Tools with the ISO 9409-1-160 face must fit the last gearbox of a foundry robot: Ø200, a Ø100 H7 pilot, and eleven M12 and a Ø12 dowel hole on R80. The gearbox's turning face lies 32 behind the tool face, with a Ø120 rim to centre on and nine M10 threads on R37, and its fixed case begins 8 further back. A dot on the part's rim, in line with the dowel hole, must stand in line with one on the wrist's housing when this axis is at zero. The part passes on about 980 Nm of bending and 570 Nm of twist, 2.4 times that at peak, under spray and frequent tool changes, and 2,000 are made a year.

Everything here is round and concentric, so I turn it from alloy steel, then drill, tap and ream it. The faces stay bare steel, which keeps the fits, and need oil against rust.

A floor 12 thick lies on the gearbox, and the nine screws sit on it inside the Ø100 pilot, where the tool covers them. A lip reaches 4 over the gearbox's Ø120 rim and centres the part. It stays 4 clear of the fixed case. In bending, the worst screw gets 2 x 980 / (9 x 0.037) = 5.9 kN, or 14 at peak. With some 48 kN in each M10, which takes screws of grade 12.9, friction at 0.12 carries 1,900 Nm of twist, against a peak of 1,360.

The outer flange is 16 thick. The M12 threads run right through it, which gives 16 of engagement and lets dirt out at the back.

The part in build123d (millimetres):

```python
"""Tool flange. z runs along the gearbox's axis toward the tool: the gearbox's turning face lies at z = 168, the tool face at z = 200."""

import math
from functools import cache
from typing import NamedTuple
from build123d import *

def polar(radius, angle, centre=(0, 0)):
    return centre[0] + radius * math.cos(math.radians(angle)), centre[1] + radius * math.sin(math.radians(angle))


def circle_of(count, radius, start=0.0):
    return [polar(radius, start + k * 360 / count) for k in range(count)]


HERE = Location()
FLIP = Rot(180, 0, 0)
PITCH = {3: 0.5, 4: 0.7, 5: 0.8, 6: 1, 8: 1.25, 10: 1.5, 12: 1.75, 14: 1.5, 16: 2, 20: 1.5, 24: 3}  # M14 and M20 are the fine threads of oil plugs and sockets
CLEARANCE = {3: 3.4, 4: 4.5, 5: 5.5, 6: 6.6, 8: 9, 10: 11, 12: 13.5, 16: 17.5, 24: 26}


class Drilling(NamedTuple):
    """A hole that runs down the z axis of its place; thread is the tapped length."""
    place: Location
    d: float
    depth: float
    thread: float = 0
    reamed: bool = False


class Bolting(NamedTuple):
    """Socket screws M size x length. Their heads bear on the xy plane of the place, and they clamp grip."""
    size: int
    length: float
    grip: float
    place: Location
    points: list

    def places(self, frame=HERE):
        return [frame * self.place * Pos(u, v) for u, v in self.points]

    def clear(self, frame=HERE, below=0, depth=None):
        return [Drilling(p * Pos(Z=-below), CLEARANCE[self.size], (depth or self.grip - below) + 1) for p in self.places(frame)]

    def tapped(self, frame=HERE, through=0, short=False):
        """Short holes stay blind in a wall that has oil behind it."""
        tap, drill = (spare * PITCH[self.size] for spare in ((1.5, 1.5) if short else (2.5, 3)))
        thread = math.ceil((through or self.length - self.grip) + tap)
        return [Drilling(p * Pos(Z=-self.grip), self.size, math.ceil(thread + drill), thread) for p in self.places(frame)]


def facing(up, at):
    """The place on a plane across X, Y or Z whose z axis looks toward up."""
    plane = {"X": Plane.YZ.offset(at), "Y": Plane.XZ.offset(-at), "Z": Plane.XY.offset(at)}[up[1]]
    return plane.location if up in ("+X", "-Y", "+Z") else plane.location * FLIP


def spot(up, at, u, v):
    return facing(up, at) * Pos(u, v if up in ("+X", "-Y", "+Z") else -v)


def bolting(size, length, grip, up, at, points):
    """Screws whose heads look toward up and bear on the plane at that coordinate."""
    return Bolting(size, length, grip, facing(up, at), [(u, v if up in ("+X", "-Y", "+Z") else -v) for u, v in points])


FLANGE_REACH = 200
CARRIER6_FACE = 168
FLANGE_D, FLANGE_PILOT, FLANGE_CIRCLE = 200, 100, circle_of(12, 80)  # ISO 9409-1-160-11-M12
FLANGE_SCREWS = bolting(10, 30, 12, "+Z", CARRIER6_FACE + 12, circle_of(9, 37))


def outline(corners):
    """The face inside a polygon with rounded corners."""
    points, spans = [Vector(c[0], c[1]) for c in corners], []
    for k, corner in enumerate(corners):
        here, radius = points[k], corner[2] if len(corner) > 2 else 0
        back, on = (points[k - 1] - here).normalized(), (points[(k + 1) % len(points)] - here).normalized()
        half = math.radians(back.get_angle(on)) / 2
        reach = radius / math.tan(half)
        crown = here + (back + on).normalized() * (radius / math.sin(half) - radius) if radius else None
        spans.append((here + back * reach, crown, here + on * reach))
    edges = []
    for (start, crown, end), (following, _, _) in zip(spans, spans[1:] + spans[:1]):
        if crown is not None:
            edges.append(Edge.make_three_point_arc(start, crown, end))
        if (following - end).length > 1e-6:
            edges.append(Edge.make_line(end, following))
    return Face(Wire(edges))


def turned(profile, at=HERE, mode=Mode.ADD):
    """A profile of (radius, z[, corner radius]) revolved about the z axis of a place."""
    revolve(at * Plane.XZ.location * outline(profile), Axis.Z.located(at), mode=mode)


def tap_drill(size):
    return {8: 6.8, 12: 10.2}.get(size, size - PITCH[size])


@cache
def drill_body(d, depth, thread):
    r = tap_drill(d) / 2 if thread else d / 2
    steps = [(d / 2, -thread), (r, -thread)] if thread else []
    return Solid.revolve(Plane.XZ * outline([(0, 1), (d / 2, 1), *steps, (r, -depth), (0, -depth - (0.6 * r if d <= 25 else 0))]), 360, Axis.Z)


def drilled(holes):
    add([drill_body(h.d, h.depth, h.thread).moved(h.place) for h in holes], mode=Mode.SUBTRACT)


def zero_mark(place):
    """A drilled dot; the two at a joint stand in line at its zero, where the turn count is set."""
    return Drilling(place, 3, 1)


TOOL_FLANGE = [(20, CARRIER6_FACE), (60, CARRIER6_FACE), (60, CARRIER6_FACE - 3), (61, CARRIER6_FACE - 4), (69, CARRIER6_FACE - 4), (69, 180), (72, 184), (FLANGE_D / 2 - 1, 184), (FLANGE_D / 2, 185),
               (FLANGE_D / 2, FLANGE_REACH - 1), (FLANGE_D / 2 - 1, FLANGE_REACH), (FLANGE_PILOT / 2 + 1, FLANGE_REACH), (FLANGE_PILOT / 2, FLANGE_REACH - 1), (FLANGE_PILOT / 2, CARRIER6_FACE + 12), (20, CARRIER6_FACE + 12)]
TOOL_FLANGE_HOLES = [*FLANGE_SCREWS.clear(), *(Drilling(Pos(*p, FLANGE_REACH), 12, 26, 21) for p in FLANGE_CIRCLE[1:]), Drilling(Pos(*FLANGE_CIRCLE[0], FLANGE_REACH), 12, 18, reamed=True),
                     zero_mark(spot("+X", FLANGE_D / 2, 0, FLANGE_REACH - 8))]
profile = TOOL_FLANGE
holes = TOOL_FLANGE_HOLES

with BuildPart() as part:
    turned(profile)
    if holes:
        drilled(holes)

result = part.part
```
